- Joins motor and reducer of a robot's elbow inside the nose of a welded arm. 120 a year.
- Datum: the upright elbow axis; x toward the nose.
- Room: 256 mm between side walls; the nose is a half round of the same width. A cross wall stands at x = -115.
- From below, reducer: flange 183 mm, pilot 130 × 4 mm, sixteen M8 on 168 mm, the first at 11.25°.
- From above, servo: 130 mm square, pilot 110 × 4 mm, four M8 on 145 mm at 45°.
- Between them a shaft seal, 62 mm outside and 8 mm wide, keeps the grease in.
- Three cable eyes with M6 studs hang below at radius 104.5, at 0° and ±70°.
- Load from the reducer: 1,650 N m of tilt, 1,500 N m of torque, 2 kN down.

Motor and reducer must share one axis, so both locate in one plate. It is laser-cut from 20 mm S235 to the arm's inside shape, 256 mm wide and 243 mm long, so it can be welded to both walls, the nose and the cross wall.

Welding pulls it, so the reducer's face is machined afterwards: a land 0.5 mm deep and 186 mm across, a 130 mm pilot bore and the threads. The motor's side gets the same land and a 110 mm bore. Four 6.6 mm holes on a 216 mm circle clamp the plate for milling.

The thickness adds up from its contents: two lands of 0.5 mm, two pilot bores of 4.5 mm and 10 mm between them for the 8 mm seal. Under full tilt the worst of the sixteen screws takes 4 × 1,650 / (16 × 0.168) = 2.5 kN, which M8 carries easily. The eyes' threads lie outside the reducer's flange.

The part in FreeCAD (millimetres):

```python
"""Elbow seat."""

import math
import FreeCAD as App
import Part
from FreeCAD import Vector


def polar(r, angle):
    return Vector(r * math.cos(math.radians(angle)), r * math.sin(math.radians(angle)), 0)


def bolt_circle(d, count, start=0):
    return [polar(d / 2, start + 360 * k / count) for k in range(count)]


LEAD_IN = 0.5  # chamfer on pilots, seats and shaft ends
PILOT_DEPTH = 4.5
LAND = 0.5  # each seat of a reducer or motor is milled this deep
CLAMP_HOLE = 6.6  # holds a plate while its seat is milled
LOOP_CLAMP = (20, 1.5, 12, 15, 6)
ARM_W = 264
ARM_WALL = 4
ARM_INSIDE = ARM_W - 2 * ARM_WALL
JOINT_SEAT_T = 20
ELBOW_SEAT_BACK = 115
LOOP_RS = (104.5, 101, 97)
LOOP_EYES = (-20, -90, -160)
LOOP_EYE = (22, *LOOP_CLAMP[1:])
TURN_MOTOR = dict(pilot=110, pcd=145, screw=8)
ELBOW_GEAR = dict(pilot=130, screw=8, holes=bolt_circle(168, 16, 11.25), seal=(62, 8),
                  motor=TURN_MOTOR, land=186, clamps=bolt_circle(216, 4, 45))
UP = Vector(0, 0, 1)
DOWN = Vector(0, 0, -1)


def holes(spots, d):
    """Through holes along z."""
    return [Part.makeCylinder(d / 2, JOINT_SEAT_T + 2, spot - UP) for spot in spots]


def bore(d, depth, face, into):
    """A flat-bottomed bore from a face."""
    return Part.makeCylinder(d / 2, depth, face, into)


def pilot_bore(d, depth, face, into):
    """A locating bore with its lead-in."""
    lead_in = Part.makeCone(d / 2 + LEAD_IN, d / 2 - 1, 1 + LEAD_IN, face, into)
    return [bore(d, depth, face, into), lead_in]


def motor_holes(motor):
    return bolt_circle(motor["pcd"], 4, 45)


def joint_seat(gear):
    """Motor pilot and shaft seal from above, reducer pilot from below."""
    motor = gear["motor"]
    cuts = holes([Vector(0, 0, 0)], gear["seal"][0])
    for face, into, pilot in ((Vector(0, 0, JOINT_SEAT_T), DOWN, motor["pilot"]),
                              (Vector(0, 0, 0), UP, gear["pilot"])):
        cuts.append(bore(gear["land"], LAND, face, into))
        cuts += pilot_bore(pilot, PILOT_DEPTH, face + into * LAND, into)
    cuts += holes(gear["clamps"], CLAMP_HOLE)
    cuts += holes(gear["holes"], gear["screw"])
    return cuts


SEAT_EYE_HOLES = [polar(LOOP_RS[0], angle + 90) for angle in LOOP_EYES]

r = ARM_INSIDE / 2
front = Part.Arc(Vector(0, -r, 0), Vector(r, 0, 0), Vector(0, r, 0)).toShape()
back = Part.makePolygon([
    Vector(0, r, 0),
    Vector(-ELBOW_SEAT_BACK, r, 0),
    Vector(-ELBOW_SEAT_BACK, -r, 0),
    Vector(0, -r, 0),
])
seat = Part.Face(Part.Wire([front] + back.Edges)).extrude(Vector(0, 0, JOINT_SEAT_T))

cuts = joint_seat(ELBOW_GEAR)
cuts += holes(motor_holes(TURN_MOTOR), TURN_MOTOR["screw"])
cuts += holes(SEAT_EYE_HOLES, LOOP_EYE[4])
for tool in cuts:
    seat = seat.cut(tool)

result = seat
Part.show(result)
```
